This is the roof of a washing drone's body, 60 a year. It must keep out IP45 spray yet let a fan's warm air leave. From the body's centre at arm height (y rearward, z up, mm), the nose shell's top edge starts at y −140, z 134 and falls 5° rearward. Behind y −52 the roof closes round a deck at z 95 to 97, back to y 135; the body is 134 wide. Screw posts end at (±52, −46, 123) and (±47, 62, 116). Four 9 mm posts at (±36, −96) and (±36, −8) end at z 138 and carry a lance mount on 9 mm standoffs from z 140, with up to 73 N up or down on each. Heat sink fins fill y −81 to −69 up to z 99. In front of them a 40 mm fan, y −91 to −81 and up to z 95, blows in air from grilles in the nose shell's sides; behind them a computer's case starts at y −66 and reaches z 103. A 60 x 29 oval grille with gauze sits at y −102. Round 10 mm sensors, lamps and a key, and two 25 x 12 rangers, look out at top and tail.

At 60 a year a shell with ducts inside doesn't repay a mould, so it is printed in PA12 with 2 mm walls, 1.5 mm in the ducts.

The warm air needs a way out that rain can't use. A flue 22 x 12.5 mm inside starts 0.5 mm above the fins and opens into a closed gutter under the grille. Its rim stands 3 mm above the gutter floor, so water that gets through the gauze stays outside it. The water drains into two scoops in the brow through slits 0.8 mm high, which a 1 mm wire can't enter.

The four roof screws must be tight against water too. The rear two stand in pockets that hold it some 4 mm deep, the front two in wells, and bare heads would let it through their 3.4 mm holes: each screw has a rubber washer 3 x 6 x 1 mm under its head. The 9.5 mm screws still reach 6.5 mm into their posts. The lance mount's four screws pass through 3.4 mm holes that would be no tighter: each post's end gets a bead of silicone under the cover's seat, laid just before the roof goes on. The screws are tightened while it is wet, so that it squeezes out to a film and the seat still clamps hard.

The lance's load must not bend the roof. At each post the cover is only a 2 mm seat, clamped between post and standoff, and the screw passes through to the frame.

Sensors go in from behind, into seats 8 mm deep. Their flanges only stop them from passing out through the cover; a bead of silicone, which can be cut, keeps them from dropping back into the body. The rubber washers and all the beads of silicone go in at assembly, so the model below leaves them out.

The part in CadQuery (millimetres):

```python
"""Top cover."""

import cadquery as cq
from math import cos, radians, sin, tan

NOSE_Y = -140
TAIL_Y = 135
BODY_HALF = 67
NOSE_CHAMFER, TAIL_CHAMFER, CORNER_R = (29, 38), (13, 23), 8
BROW_CHAMFER = 22
UPPER_DECK_Z = 95
SEAM_Z, ROOF_FALL = 134, 5                    # the roof's seam at the nose, and its fall to the tail in degrees
WALL = 2
DRAIN = (0.4, 7)
ROOF_ROWS = ((0, 0, 0, 0), (3.5, 1.5, 1.5, 1.5), (6, 6, 6, 6), (19, 34, 55, 20))      # rise over the seam; inset at the side, nose and tail
BULKHEAD_Y = -52
MOUNT_POST_D = 9
ROOF_SCREWS = ((52, -46, 123), (47, 62, 116))      # x, y and the height of the frame's post
GRILLE_Y = -102
GRILLE = (60, 29, 3)
BROW_SLOT, BROW_FLOOR = ((3, 32), -122), 136.5      # two scoops, shut behind and open to the front: x, rear wall, floor
GUTTER, GUTTER_WALL = (32, 3), 1.5            # a closed box under the top grille, draining into the scoops: half width, and the flue's rim over its floor
FLUE_HALF, FLUE_PLAY = 11, 0.5                # a flue joins the heat sink's upper end to that box, so the fan drives air in at the side grilles and out at the top
MESH_T = 0.2
NOTCH, ROOF_PAD = ((38, 58), (34, 84)), ((37, -26), (56, -18), (56, 10), (37, 24))
M3_CLEAR = 3.4
GLUE = 0.15
EYE_D = 10
EYE_LENGTH = 8
EYE_FLANGE = 13
EYE_BOSS = 17
RANGER = (25, 12)
REAR_EYE = (42, 107)
TOP_EYE = (46, 104, 128)
TOP_LAMPS_Y = (22, 78)
BUTTON_Y = 52
VISION = (72, 56, 8)
VISION_AT = (-58, 75)
SINK = (72, 48)
SINK_BASE = 3
FIN_HEIGHT = 12
FAN = (40, 10)
STANDOFF_X, STANDOFFS_Y, STANDOFF_Z, STANDOFF_D = 36, (-96, -8), (140, 154), 9
SIDES = (1, -1)


def span(size):
    return size if isinstance(size, tuple) else (-size, size)


def aim(point, way):
    """A place whose z points along way."""
    return cq.Location(cq.Plane(point, (1, 0, 0), way))


def polar(r, angle):
    return r * cos(radians(angle)), r * sin(radians(angle))


def both(*points):
    """The points and their mirror images in x."""
    return [(s * p[0], *p[1:]) for p in points for s in SIDES]


def spots(points):
    return [cq.Location(cq.Vector(*p)) for p in points]


def copies(body, places):
    """The body repeated at each place."""
    return cq.Workplane(obj=cq.Compound.makeCompound([body.val().moved(place) for place in places]))


def pegs(d, z0, z1, at):
    return cq.Workplane("XY").workplane(offset=z0).pushPoints(at).circle(d / 2).extrude(z1 - z0)


def block(x, y, z, r=0):
    """A block between the given limits, its upright edges rounded."""
    (x0, x1), (y0, y1), (z0, z1) = span(x), span(y), span(z)
    box = cq.Workplane("XY").box(x1 - x0, y1 - y0, z1 - z0, centered=False).translate((x0, y0, z0))
    return box.edges("|Z").fillet(r) if r else box


def oval(length, width, z0, z1):
    return cq.Workplane("XY").workplane(offset=z0).slot2D(length, width).extrude(z1 - z0)


def turned(outer):
    """A revolve of (diameter, position) points."""
    points = [(0, outer[0][1]), *((d / 2, h) for d, h in outer), (0, outer[-1][1])]
    return cq.Workplane("XZ").polyline(points).close().revolve(360, (0, 0, 0), (0, 1, 0))


STANDOFFS = both(*((STANDOFF_X, y) for y in STANDOFFS_Y))
MOUNT_POST_Z = STANDOFF_Z[0] - WALL


def roof(rise=0):
    """The plane of the roof's seam, or one parallel to it."""
    return cq.Plane((0, NOSE_Y, SEAM_Z + rise), (1, 0, 0), (0, *polar(1, 90 - ROOF_FALL)))


def on_crown(y):
    return aim((0, y, SEAM_Z + ROOF_ROWS[-1][0] - (y - NOSE_Y) * tan(radians(ROOF_FALL))), roof().zDir)


BROW_A, BROW_B = (cq.Vector(0, NOSE_Y + row[2], SEAM_Z + row[0] - row[2] * tan(radians(ROOF_FALL))) for row in ROOF_ROWS[-2:])
GRILLE_AT = aim(BROW_A + (BROW_B - BROW_A) * ((GRILLE_Y - BROW_A.y) / (BROW_B.y - BROW_A.y)), cq.Vector(1, 0, 0).cross(BROW_B - BROW_A))
ROOF_EYES = [*(aim(p, (0, 1, 0)) for p in both((REAR_EYE[0], TAIL_Y, REAR_EYE[1]))), *spots(both(TOP_EYE))]
ROOF_RANGERS = [aim((0, TAIL_Y, REAR_EYE[1]), (0, 1, 0)), on_crown(TOP_EYE[1])]
ROOF_LAMPS = [on_crown(y) for y in TOP_LAMPS_Y]


def body_plan(side=0, nose=None, tail=None, shift=0, stretch=1):
    """The upper body from above, drawn in by so much at the side, nose and tail."""
    half, front, rear = BODY_HALF - side, NOSE_Y + (side if nose is None else nose), TAIL_Y - (side if tail is None else tail)
    ease = 0.58 * side
    points = [
        (half - NOSE_CHAMFER[0] + ease, front),
        (half, front + BROW_CHAMFER - ease * BROW_CHAMFER / NOSE_CHAMFER[0]),
        (half, rear - TAIL_CHAMFER[1] + 0.3 * side),
        (half - TAIL_CHAMFER[0] + 0.15 * side, rear),
    ]
    points += [(-x, y) for x, y in reversed(points)]
    corners = [cq.Vector(x, (y - shift) * stretch, 0) for x, y in points]
    plan = cq.Face.makeFromWires(cq.Wire.makePolygon(corners, close=True))
    return plan.fillet2D(CORNER_R, plan.Vertices()).outerWire()


def canopy(wall=0):
    """The roof's outer body; with a wall, the room inside it."""
    stretch, shares = 1 / cos(radians(ROOF_FALL)), ((1, 0.3), (0.75, 0.7), (0.4, 0.95), (0.25, 1))
    rows = [body_plan(wall).moved(cq.Location(cq.Vector(0, 0, UPPER_DECK_Z - wall)))]
    for (rise, *insets), (a, b) in zip(ROOF_ROWS, shares):
        plan = body_plan(*(v + wall * a for v in insets), NOSE_Y, stretch)
        rows.append(plan.moved(cq.Location(roof(rise - wall * b))))
    return cq.Workplane(obj=cq.Solid.makeLoft(rows, True))


def eye_seats(body, places, depth=EYE_LENGTH):
    """A bezel and a seat for a round camera or lamp, which goes in from behind."""
    bezel = turned([(EYE_BOSS, -depth), (EYE_BOSS, 0.3), (EYE_BOSS - 2, 1.2)])
    seat = turned([(EYE_FLANGE + 0.6, -EYE_LENGTH - 12), (EYE_FLANGE + 0.6, -EYE_LENGTH), (EYE_D + 2 * GLUE, -EYE_LENGTH), (EYE_D + 2 * GLUE, 0), (EYE_D + 3.5, 1.3)])
    return body.union(copies(bezel, places)).cut(copies(seat, places))


def ranger_seats(body, places):
    bezel = oval(RANGER[0] + 4, RANGER[1] + 4, -EYE_LENGTH, 0.8)
    seat = oval(RANGER[0] + 2 * GLUE, RANGER[1] + 2 * GLUE, -EYE_LENGTH - 1, 2)
    return body.union(copies(bezel, places)).cut(copies(seat, places))


def make_top_cover():
    ((x0, x1), (y0, y1)), (scoop, back), (half, rim) = NOTCH, BROW_SLOT, GUTTER
    floor = ROOF_SCREWS[1][2] + WALL
    fin_root = VISION_AT[0] - VISION[2] - SINK_BASE
    flue_front, rear = fin_root - FIN_HEIGHT - FLUE_PLAY, fin_root + GUTTER_WALL
    over_fan, over_sink = (VISION_AT[1] + size / 2 + FLUE_PLAY for size in (FAN[0], SINK[1]))
    seat_z = MOUNT_POST_Z - 3.5

    x, y, z = ROOF_SCREWS[0]
    # the gutter's walls
    gutter = block(half, (back, rear), (BROW_FLOOR, 160)).cut(block(half - GUTTER_WALL, (back, fin_root), (BROW_FLOOR, 160)))
    room = (
        canopy(WALL)
        .cut(block((x0 - WALL, BODY_HALF), (y0 - WALL, y1 + WALL), (floor - WALL, 160), 5).mirror("YZ", union=True))
        .cut(pegs(10, z, 160, both((x, y))))
        .cut(pegs(STANDOFF_D + 4, seat_z, 160, STANDOFFS))
        .cut(block(scoop[1] + GUTTER_WALL, (NOSE_Y, back + GUTTER_WALL), (BROW_FLOOR - GUTTER_WALL, 160)))
        .cut(gutter)
    )

    # two shallow panels
    outer = canopy()
    pads = (
        cq.Workplane("XY").workplane(offset=100)
        .polyline(ROOF_PAD).close().extrude(60)
        .edges("|Z").fillet(3)
        .mirror("YZ", union=True)
        .cut(outer.translate((0, 0, -0.7)))
    )

    drop = (BULKHEAD_Y - NOSE_Y + 10) * tan(radians(ROOF_FALL))
    top = SEAM_Z + 10 * tan(radians(ROOF_FALL)) + 0.02
    under_brow = (
        cq.Workplane("YZ")
        .polyline([(NOSE_Y - 10, 80), (BULKHEAD_Y, 80), (BULKHEAD_Y, top - drop), (NOSE_Y - 10, top)]).close()
        .extrude(80, both=True)
    )
    cover = (
        outer.cut(pads)
        .union(pegs(STANDOFF_D + 4, seat_z, STANDOFF_Z[0], STANDOFFS))
        .cut(room)
        .cut(under_brow)
        .cut(block((x0, x1), (y0, y1), (floor, 160), 4).mirror("YZ", union=True))
        .cut(block(scoop, (NOSE_Y - 5, back), (BROW_FLOOR, 160), 1.5).mirror("YZ", union=True))
    )

    cover = (
        cover.union(copies(oval(GRILLE[0] + 3, GRILLE[1] + 3, -GRILLE[2] - 1.5, 0.3), [GRILLE_AT]))
        .cut(copies(oval(GRILLE[0] + 2 * GLUE, GRILLE[1] + 2 * GLUE, 0.3 - GRILLE[2] - MESH_T, 5), [GRILLE_AT]))
        .cut(copies(oval(GRILLE[0] - 3, GRILLE[1] - 3, -10, 0), [GRILLE_AT]))
    )

    # the gutter's floor, and the flue, which stands over the fins and reaches down to the fan in front of them
    flue = (
        block(half, (back + 0.5, rear), (BROW_FLOOR - GUTTER_WALL, BROW_FLOOR))
        .union(block(FLUE_HALF + GUTTER_WALL, (flue_front - GUTTER_WALL, rear), (over_fan, BROW_FLOOR + rim)))
        .cut(block(FLUE_HALF, (flue_front, fin_root), (over_fan, BROW_FLOOR + rim)))
        .cut(block(half, (flue_front, rear), (over_fan, over_sink)))
    )
    drain = block((scoop[0] + 4, scoop[1] - 4), (back - 1, back + 2 * GUTTER_WALL), (BROW_FLOOR, BROW_FLOOR + 2 * DRAIN[0]))
    cover = cover.union(flue).cut(drain.mirror("YZ", union=True))

    # each seat lies between a post of the frame, with a bead of silicone on its end, and its standoff
    post_seat = turned([
        (MOUNT_POST_D + 1.6, MOUNT_POST_Z - 4), (MOUNT_POST_D + 0.6, MOUNT_POST_Z - 3), (MOUNT_POST_D + 0.6, MOUNT_POST_Z),
        (M3_CLEAR, MOUNT_POST_Z), (M3_CLEAR, STANDOFF_Z[0]), (STANDOFF_D + 0.4, STANDOFF_Z[0]), (STANDOFF_D + 0.4, 160),
    ])
    cover = cover.cut(copies(post_seat, spots(STANDOFFS)))

    # a rubber washer 3 x 6 x 1 under each head seals its hole
    screw_hole = turned([(M3_CLEAR, 0), (M3_CLEAR, WALL), (6.4, WALL), (6.4, 25)])
    cover = cover.cut(copies(screw_hole, spots(both(*ROOF_SCREWS))))

    cover = eye_seats(cover, [*ROOF_EYES, *ROOF_LAMPS, on_crown(BUTTON_Y)])
    return ranger_seats(cover, ROOF_RANGERS)


result = make_top_cover()
```
